- Carries dusty air from a swinging brush housing to a fixed dust bin in a floor robot, without leaking.
- Datum: the housing's swing axis; distances rearward and upward, widths centred on the throat.
- Throat: 64 mm wide outside, underside 0.1 mm below the axis, top rounded to 17.3 mm radius about the axis, end 1 mm behind it. It swings from -2° to 15°.
- Chassis wall: about 9.3 to 12 mm behind the axis, with a notch 76 mm wide, open above, whose floor is 5.3 mm below the axis.
- Bin: its front stands 13.2 mm behind. A 3 mm foam gasket, 75 by 26.6 mm, is stuck to this part and must be squeezed by the bin.
- Up to 19.5 kPa of suction, grit, some damp.
- 200,000 a year.

The throat's rounded top keeps its height as it swings, so the rubber needn't fold or stretch. A plain sleeve is enough if its mouth grips the throat. A bore with running clearance, of only 0.05 mm at each side of the throat and 0.3 mm below it, would leave a slit of some 20 mm², through which air leaks in past the brush. So the bore is 0.5 mm smaller than the throat on every side: 63 mm wide, and from 0.4 to 16.8 mm above the axis. The soft wall bears on the throat through the whole swing. The sleeve starts 0.5 mm ahead of the swing axis, so it overlaps the throat's end at both ends of the swing.

At the rear a flange of 75.8 by 27 mm fills the chassis notch and is bonded there. It is 1.7 mm thick and ends 11 mm behind the axis. That leaves 2.2 mm for the 3 mm gasket, a squeeze of about a quarter each time the bin is put in.

EPDM stays soft in damp and gives way if the housing sits slightly off. The sleeve's wall is 1.5 mm. With a straight bore and one flange, it is pressed in a mould parted at the flange.

The model, in FreeCAD:

```python
"""Bellows. Rubber sleeve in the notch of the chassis wall: the throat swings in its mouth, and its flange carries the gasket that presses on the bin.
y counts rearward from the swing axis and z upward from the floor; the axis lies at z = 24.3, and the throat's middle at x = -5."""

import FreeCAD as App
import Part
from FreeCAD import Vector

THIN = 2  # wall of the throat
BRUSH_X = -5
BAY_REAR = 9.2
THROAT_W = 60
THROAT_Z = (26, 39)
THROAT_BEAD = 17.3
MOUTH_GRIP = 0.5  # what the bore, as moulded, is smaller than the throat on every side
NOTCH = 38
NOTCH_Z = 19
BELLOWS_END = 11
TRUNNION = (0, 24.3)


def pad(outline, y0, y1):
    """The outline (x0, x1, z0, z1, corner radius), extruded from y0 to y1."""
    x0, x1, z0, z1, r = outline
    solid = Part.makeBox(x1 - x0, y1 - y0, z1 - z0, Vector(x0, y0, z0))
    if r:
        corners = [e for e in solid.Edges if abs(e.tangentAt(e.FirstParameter).y) > 0.5]
        solid = solid.makeFillet(r, corners)
    return solid


def bore(grow):
    half = THROAT_W / 2 + THIN - MOUTH_GRIP + grow
    return (BRUSH_X - half, BRUSH_X + half, THROAT_Z[0] - 1.8 + MOUTH_GRIP - grow, TRUNNION[1] + THROAT_BEAD - MOUTH_GRIP + grow, grow)


sleeve = pad(bore(1.5), -0.5, BELLOWS_END)
flange = pad((BRUSH_X - NOTCH + 0.1, BRUSH_X + NOTCH - 0.1, NOTCH_Z, 46, 1), BAY_REAR + 0.1, BELLOWS_END)
bellows = sleeve.fuse(flange).removeSplitter()
bellows = bellows.cut(pad(bore(0), -1, BELLOWS_END + 1)).removeSplitter()

result = bellows
Part.show(result)
```
